The open tip of a quadcopter's antenna tube needs closing, so that dirt stays out, the wire can't slip through and the tip doesn't scratch. 6,000 caps a year are wanted.

Requirements, from the tube's tip:
- The tube is 3 mm outside and 2 mm inside, with a 0.3 mm chamfer on its outer edge. 26 mm of it stands free.
- The cap goes on by hand, without glue, and stays on while the motors shake the frame.
- It may add up to 5 mm to the tube's length.
- A propeller passes 4.4 mm from the tube's axis. The cap must stay 1 mm away from it.
- It must let a 2.4 GHz signal through.

The cap holds by stretch, so it is moulded in soft TPE. The bore is 2.7 mm for a 3 mm tube, an 11 % stretch, and it grips over about 10 mm of length. A 0.3 mm chamfer at the mouth meets the tube's own chamfer and starts the cap by hand.

The wall is 0.8 mm, which makes the cap 4.3 mm across. Stretched over the tube, its side is about 2.25 mm from the axis, well inside the 3.4 mm that the propeller leaves. The closed end is 1.2 mm thick on the axis, and that is all it adds to the tube. Outside, the end is a full dome, so nothing sharp is left at the tip; the dome thins the wall to about 0.5 mm at the bore's inner corner.

A two-plate mould with one core pin makes it. The mould parts where the small round of the rim ends, and the soft cap strips off the pin.

CAD program (build123d, mm):

```python
"""Tube cap. z runs from its open mouth to the closed end; the tube's tip stops at z = 10.8."""

from build123d import *

TUBE_D = 3.0
CAP_D, CAP_L, CAP_RIM = 4.3, 12.0, 0.3
CAP_END = 1.2
CAP_GRIP, LEAD_IN = 0.3, 0.3  # the cap's bore is this much under the tube; chamfer at the bore's mouth

bore, shoulder = (TUBE_D - CAP_GRIP) / 2, CAP_L - CAP_D / 2
with BuildPart() as cap:
    with BuildSketch(Plane.XZ) as section:
        with BuildLine():
            Polyline((0, CAP_L), (0, CAP_L - CAP_END), (bore, CAP_L - CAP_END), (bore, LEAD_IN), (bore + LEAD_IN, 0), (CAP_D / 2, 0), (CAP_D / 2, shoulder))
            RadiusArc((0, CAP_L), (CAP_D / 2, shoulder), CAP_D / 2)
        make_face()
        fillet(section.vertices().sort_by_distance((CAP_D / 2, 0, 0))[0], CAP_RIM)
    revolve(axis=Axis.Z)

result = cap.part
```
